- Cross shaft of a mower's deck lift; it swings through 49°.
- Datum: the machine's middle plane. All positions are the same on both sides.
- Bearings: bronze bushes of 20 mm bore, 15 mm long, centred at 292.5 mm. Walls close their outer ends at 300 mm.
- Cranks: 8 mm steel plates with 20.2 mm holes, at 273 mm. Actuators pull each rearward with 1.2 kN, acting at 249 mm.
- Levers: the same plates and holes, at 222 mm. Tie rods push each forward with 3.3 kN, acting at 201.5 mm, when the deck is aground.
- Cranks and levers are welded to the shaft. Through it each crank passes 99 N m to the lever beside it.
- Outdoors, greased; 1,000 a year.

The case with the deck aground decides the section. Each bearing takes 3.3 - 1.2 = 2.1 kN. Between the levers the bending moment is 2.1 × 292.5 + 1.2 × 249 - 3.3 × 201.5 = 248 N m. On a solid 20 mm bar that is 316 MPa.

Mild steel would yield, so the shaft is S355. A tube with a 3 mm wall would bear 415 MPa and yield too, so it is solid. The margin is thin, but only for stalled actuators.

Bright bar is sawn to 596 mm, which leaves 2 mm to each wall. The middle keeps its bar size and fits the plates' 20.2 mm holes. The ends are ground to 19.9 mm over 17 mm, because a 20 mm bar could bind in a 20 mm bush. Chamfers of 0.4 mm protect the bronze at assembly.

The model, in FreeCAD:

```python
"""Front shaft."""

import FreeCAD as App
import Part
from FreeCAD import Vector

HALF = 304
WALL_T = 4
INSIDE = HALF - WALL_T
LIFT_D = 20
BLOCK_T = 15
FRONT_SHAFT_L = 2 * INSIDE - 4
JOURNAL_D, JOURNAL_L, JOURNAL_LEAD = LIFT_D - 0.1, BLOCK_T + 2, 0.4  # the shafts' ends run in ISO 2795 bushes of 20


def turned(*profile):
    """A profile (r, z) revolved about z."""
    points = [Vector(a, 0, z) for a, z in profile]
    face = Part.Face(Part.makePolygon(points + points[:1]))
    return face.revolve(Vector(0, 0, 0), Vector(0, 0, 1), 360)


length = FRONT_SHAFT_L
bore = 0

r, end = JOURNAL_D / 2, length / 2
half = [(LIFT_D / 2, end - JOURNAL_L), (r, end - JOURNAL_L), (r, end - JOURNAL_LEAD), (r - JOURNAL_LEAD, end), (bore / 2, end)]
shaft = turned(*half, *[(a, -z) for a, z in half[::-1]])

result = shaft
Part.show(result)
```
